Insulate live boards from an earthed steel floor; 4,000 a year. Lead ends hang as low as 5.1 above the floor, and beads rise 2.5 from it; 5.5 of air is required.

Datum: middle of the case's rear edge, y forwards, x right seen from the rear. Boards cover x -209 to 61 from y 65 to 581, and x 75 to 208 from y 125. The floor is flat to x ±217.

Posts, 5.4 across:
x -203/-83, y 81/235/332/505
x -65/55, y 235/332/505
x -33/23, y 71
x 81/142/203, y 130/320
x 139, y 247
x 80, y 337/401/443
x 106, y 337
x 81/123/203, y 460/576
x -204/-134/-118/-23/56, y 520/576

Spacers, 10 across:
x -143/-5, y 116/192
x 109/175, y 182

An earthed heat sink, 64.8 x 100 (x by y), stands on the floor at (148, 392). Earth studs at (88, 104) and (-178, 52) need bare metal.

Over the beads only 2.6 mm of air is left under the leads, so solid insulation has to make up for it. A 0.5 sheet of flame-retardant polycarbonate lies on the beads and takes little of the height. It is flat with many holes, so a steel-rule die cuts it in one stroke.

The sheet is 424 wide and runs from y 62 to 583, which takes it 2 to 4 past the boards' outer edges. The corner beyond x 68 and behind y 120 is cut away. That bares the earth stud there, and still leaves 5 behind the board ahead of it. The other stud lies behind the sheet's rear edge.

Holes of 6.5 clear the posts and holes of 11 the spacers, by about 0.5 all round, so the sheet fits round all 49 at once. The window for the heat sink is 68.8 x 104, 2 clear on each side. Outer corners have a radius of 3.

CAD program (FreeCAD, mm):

```python
"""Floor liner. Lies on the floor's beads."""

import FreeCAD as App
import Part
from FreeCAD import Vector


def grid(xs, ys):
    return tuple((x, y) for x in xs for y in ys)


BOARD_STANDOFF_CLEAR = 6.5
FILM_T = 0.5  # insulating sheet
STAGE_Y, FRONT_Y, BAY_X = 293, 548, 142
STAGE_HOLES = grid((-60, 60), (-58, 39, 212))
STAGE_CHOKES = grid((0,), (-177, -101))
# each board: at, holes, chokes
INVERTER = ((-143, STAGE_Y), grid((-60, 60), (-212,)) + STAGE_HOLES, STAGE_CHOKES)
RECTIFIER = ((-5, STAGE_Y), grid((-28, 28), (-222,)) + STAGE_HOLES, STAGE_CHOKES)
FILTER = ((BAY_X, 225), (*grid((-61, 0, 61), (-95, 95)), (-3, 22)), grid((-33, 33), (-43,)))
TRIGGER = ((93, 390), (*grid((-13,), (-53, 11, 53)), (13, -53)), ())
CHARGER = ((BAY_X, 518), grid((-61, -19, 61), (-58, 58)), ())
SUPPLY = ((-169, FRONT_Y), grid((-35, 35), (-28, 28)), ())
CONTROL = ((-31, FRONT_Y), grid((-87, 8, 87), (-28, 28)), ())
FLOOR_BOARDS = (INVERTER, RECTIFIER, FILTER, TRIGGER, CHARGER, SUPPLY, CONTROL)
LINER_FROM, LINER_TO, LINER_W, LINER_NOTCH = 62, 583, 424, (68, 120)  # the notch leaves the earth stud's corner bare
FINS = 10
FIN_T = 1.8
FIN_PITCH = 7
SINK_H = (FINS - 1) * FIN_PITCH + FIN_T
CHOKE_SPACER_D = 10
THYRISTOR_SINK_AT = (148, 392)
THYRISTOR_SINK_L = 100


def shifted(spots, at):
    return [(x + at[0], y + at[1]) for x, y in spots]


def holes(spots, d):
    return [Part.makeCylinder(d / 2, FILM_T + 2, Vector(x, y, -1)) for x, y in spots]


def round_corners(plate, radius):
    upright = [e for e in plate.Edges if e.BoundBox.ZLength > FILM_T / 2]
    return plate.makeFillet(radius, upright)


BOARD_STANDOFFS = [spot for at, spots, _ in FLOOR_BOARDS for spot in shifted(spots, at)]
CHOKE_STUDS = [spot for at, _, chokes in FLOOR_BOARDS for spot in shifted(chokes, at)]

liner = Part.makeBox(LINER_W, LINER_TO - LINER_FROM, FILM_T, Vector(-LINER_W / 2, LINER_FROM, 0))
notch = Part.makeBox(LINER_W, LINER_W, FILM_T + 2, Vector(LINER_NOTCH[0], LINER_NOTCH[1] - LINER_W, -1))
liner = round_corners(liner.cut(notch), 3)

window_w, window_l = SINK_H + 4, THYRISTOR_SINK_L + 4
window = Part.makeBox(
    window_w,
    window_l,
    FILM_T + 2,
    Vector(THYRISTOR_SINK_AT[0] - window_w / 2, THYRISTOR_SINK_AT[1] - window_l / 2, -1),
)
liner = liner.cut(round_corners(window, 2))

liner = liner.cut(holes(BOARD_STANDOFFS, BOARD_STANDOFF_CLEAR))
liner = liner.cut(holes(CHOKE_STUDS, CHOKE_SPACER_D + 1))

result = liner
Part.show(result)
```
